A sprayer's plastic tank needs a threaded mouth that people can pour into from a can.

The tank is HDPE with a 3 mm wall, a flat area for the neck and a 62 mm hole. Measure the rest down from the neck's mouth. The screw cap has an M70 × 3 internal thread from 3.3 to 14.9 mm, and its outer rim hangs 26.4 mm below the mouth, 82 mm inside; the rim mustn't touch the tank. A flat gasket, 62 to 69 mm in diameter, seals on the mouth. Inside it a strainer basket hangs by a 61 mm rim, and its body is 55.4 mm.

The joint to the tank has to be tight for years against fertiliser and pesticide, full or upside down in a van. 300 a year.

HDPE is the natural choice, because it can be welded to the tank and then no seal is left to age. I turn the neck from thick tube: 300 a year don't pay for a threaded mould.

The neck stands 28 mm above the tank's skin, which leaves the cap's rim 1.6 mm clear. The M70 × 3 thread runs down 18 mm, further than the cap's own, so the gasket is always reached first.

The bore is 56 mm. It takes the basket's body, and the land round it carries the basket's rim with the gasket outside that. Behind the thread's root more than 5 mm of wall remains, so the mouth stays round.

A 3 mm spigot centres the neck in the tank's hole, and a flange 75 mm across and 2.5 mm thick gives the weld its area. Two flats 71 mm apart let the spin welder drive the flange. They pass just outside the 70 mm thread.

The model, in FreeCAD:

```python
"""Filler neck."""

import FreeCAD as App
import Part
from FreeCAD import Vector

TANK_WALL = 3
FILLER_D = 70
FILLER_L = 28
FILLER_BORE = 56
FILLER_HOLE = 62
FILLER_FLANGE = 75
NECK_FLANGE_T = 2.5
FILLER_FLATS = 71


def turned(profile):
    """A body of revolution from (station, diameter) pairs."""
    points = [Vector(d / 2, 0, s) for s, d in profile]
    face = Part.Face(Part.makePolygon(points + points[:1]))
    return face.revolve(Vector(0, 0, 0), Vector(0, 0, 1), 360)


def neck_foot(hole, flange):
    """Spigot and flange of a neck; z = 0 is the tank's skin."""
    return [(-TANK_WALL, hole - 1), (0.5 - TANK_WALL, hole), (0, hole), (0, flange), (NECK_FLANGE_T, flange)]


FILLER_PROFILE = [*neck_foot(FILLER_HOLE, FILLER_FLANGE), (NECK_FLANGE_T, FILLER_D), (FILLER_L - 0.5, FILLER_D), (FILLER_L, FILLER_D - 1)]
profile = FILLER_PROFILE
bore = FILLER_BORE
flats = FILLER_FLATS

part = turned([*profile, (profile[-1][0], bore), (-TANK_WALL, bore)])
part = part.common(Part.makeBox(flats, 2 * flats, 2 * flats, Vector(-flats / 2, -flats, -flats)))

result = part
Part.show(result)
```
